A glazing trolley stands on a front leg that slides in and out under its chassis. This part guides the leg.

Measure from the rear face of the chassis's back plate, forwards positive. The back plate is 5 mm thick; the front plate's front face is at 225. Both are steel and get windows to suit your part. The leg is a 40 mm square tube, always longer than the guide, and travels 290 mm. Its crossbar comes back to 345. The castor pivots are at 655 with the leg out, and the floor then pushes up with as much as 2.7 kN, at 691 when the castors point forward.

An index plunger with an M16 body, screwed into a boss 28 mm across and 25 long that is welded to your left wall, locks the leg from the left at −27. A heel on the leg stops against your rear end when the leg is out. When it is in, a block on top of the leg stops against your front end; with the leg out, the block's rear face is at 535.

Rain and grit get in. 150 a year.

The leg is square and must not turn, so a square tube does the guiding: 47 × 47 × 3 S355, drawn without an inner seam. Its 41 mm inside leaves the leg 1 mm of play. Sawing and one drilled hole are all it needs before it is welded into the two plates.

It is 295 mm long, from −50 to 245. With 2.7 kN acting 446 mm ahead of its front end, the rear end takes 2.7 × 446 / 295 = 4.1 kN and the front end 6.8 kN. A shorter sleeve would raise both. The length also keeps the play small at the castors: 1 mm over 295 becomes about 1.9 mm either way at the pivots, 410 mm further on.

The 16.5 mm hole in the left wall, 23 mm from the rear end, clears the plunger's body.

The model, in FreeCAD:

```python
"""Leg sleeve. z runs forwards from its rear end, 50 behind the back plate's rear face, and x to the right.

The LEG_ values are measured from the wheel axle, 35 ahead of that face.
"""

import FreeCAD as App
import Part
from FreeCAD import Vector

SLEEVE = (47, 47, 3)  # width, depth, wall: drawn tube without an inner seam, slides over the 40 mm leg
BOSS_CLEAR = 16.5
LEG_SLEEVE_BACK = -85
LEG_SLEEVE_FRONT = 210
LEG_LOCK_Y = -62


def bore(part, start, way, d, depth):
    """A round hole in the part, from start along way."""
    return part.cut(Part.makeCylinder(d / 2, depth, start, way))


def rounded_bar(width, depth, length, radius):
    """A bar along z, centred on the z axis, with rounded long edges."""
    bar = Part.makeBox(width, depth, length, Vector(-width / 2, -depth / 2, 0))
    long_edges = [e for e in bar.Edges if abs(e.CenterOfMass.z - length / 2) < 1e-3]
    return bar.makeFillet(radius, long_edges)


def hollow_section(width, depth, wall, length):
    outer = rounded_bar(width, depth, length, 2 * wall)
    inner = rounded_bar(width - 2 * wall, depth - 2 * wall, length, wall)
    return outer.cut(inner)


sleeve = hollow_section(*SLEEVE, LEG_SLEEVE_FRONT - LEG_SLEEVE_BACK)
sleeve = bore(sleeve, Vector(0, 0, LEG_LOCK_Y - LEG_SLEEVE_BACK), Vector(-1, 0, 0), BOSS_CLEAR, SLEEVE[0])

result = sleeve
Part.show(result)
```
